Please design the mount that lets us take the eye unit off a small robot head and put it back in the same place. It sits between a printed column and the eye unit's flat foot, which must end up 11 mm above the column's top. Origin: centre of the column's top, x to the rear, y to the head's right.

The column is 22 x 24 mm. It has a tapered key socket along x at the origin and two pilot holes for 2.9 mm tapping screws at y = ±5.5. The foot has a similar socket along y at x = -8.5. Both sockets are 18.2 x 4.2 mm at the mouth, 1.4 mm deep, with 45 degree flanks.

Two M3 screws come down through the foot at y = ±7 into a loose T-shaped nut, 24 mm long. Its flange is 16.9 mm wide and 2.6 mm thick, its neck 11.4 mm wide. The nut must stop itself centred. The eye unit weighs under 0.1 kg and hangs forward. Two a year.

The eye unit must clamp firmly and return to its place, so clamping and locating are kept apart. A T-slot holds the nut, and tapered keys locate.

The rail is a PLA block of 23 x 30 x 11 mm. The slot is 17.5 mm wide under a 12 mm neck, which gives the nut 0.3 mm a side. Lips 1.8 mm thick are squeezed between nut and foot. One end of the slot is shut by a 2.9 mm wall, and the nut slides against it and stops with its threads under the screws.

Below the nut's chamber the 12 mm channel runs deeper, to a 3.6 mm floor. The two screws into the column sit there, with their heads clear of the nut. Keys of 18 x 4 x 1.2 mm stand on the underside along x and on one lip along y, so the two joints are located crosswise.

It prints standing on the shut end. The slot then needs no support, and the lips bend along their layers.

CAD program (CadQuery, mm):

```python
"""Slot rail."""

import cadquery as cq

M3_CLEAR = 3.4
KEY_L, KEY_W, KEY_H, KEY_PLAY = 18, 4, 1.2, 0.1  # the tapered keys that line the eye unit up with the column
COLUMN_SCREW_Y = 5.5
SLOT_RAIL_L, SLOT_RAIL_W, SLOT_RAIL_H, SLOT_FLOOR = 30, 23, 11, 3.6
SLOT_W, SLOT_NECK, SLOT_LOW, SLOT_HIGH = 17.5, 12, 6.2, 9.2
SLIDER_L = 24
RAIL_KEY_X = -8.5


def key():
    """A key with flanks of 45 degrees that stands on the origin and lies along x."""
    return cq.Workplane("XY").rect(KEY_L, KEY_W).extrude(KEY_H, taper=45)


# the far end is shut, and stops the slider in the middle
slot = (
    cq.Workplane("XZ", origin=(0, SLIDER_L / 2 + KEY_PLAY, 0))
    .polyline(
        [
            (0, SLOT_FLOOR),
            (SLOT_NECK / 2, SLOT_FLOOR),
            (SLOT_NECK / 2, SLOT_LOW),
            (SLOT_W / 2, SLOT_LOW),
            (SLOT_W / 2, SLOT_HIGH),
            (SLOT_NECK / 2, SLOT_HIGH),
            (SLOT_NECK / 2, SLOT_RAIL_H),
            (0, SLOT_RAIL_H),
        ]
    )
    .mirrorY()
    .extrude(SLOT_RAIL_L)
)

screw_holes = (
    cq.Workplane("XY")
    .pushPoints([(0, -COLUMN_SCREW_Y), (0, COLUMN_SCREW_Y)])
    .circle(M3_CLEAR / 2)
    .extrude(SLOT_FLOOR)
)

rail = (
    cq.Workplane("XY")
    .box(SLOT_RAIL_W, SLOT_RAIL_L, SLOT_RAIL_H, centered=(True, True, False))
    .edges("|Y")
    .fillet(0.6)
    .cut(slot)
    .union(key().rotate((0, 0, 0), (1, 0, 0), 180))
    .union(key().rotate((0, 0, 0), (0, 0, 1), 90).translate((RAIL_KEY_X, 0, SLOT_RAIL_H)))
    .cut(screw_holes)
)

result = rail
```
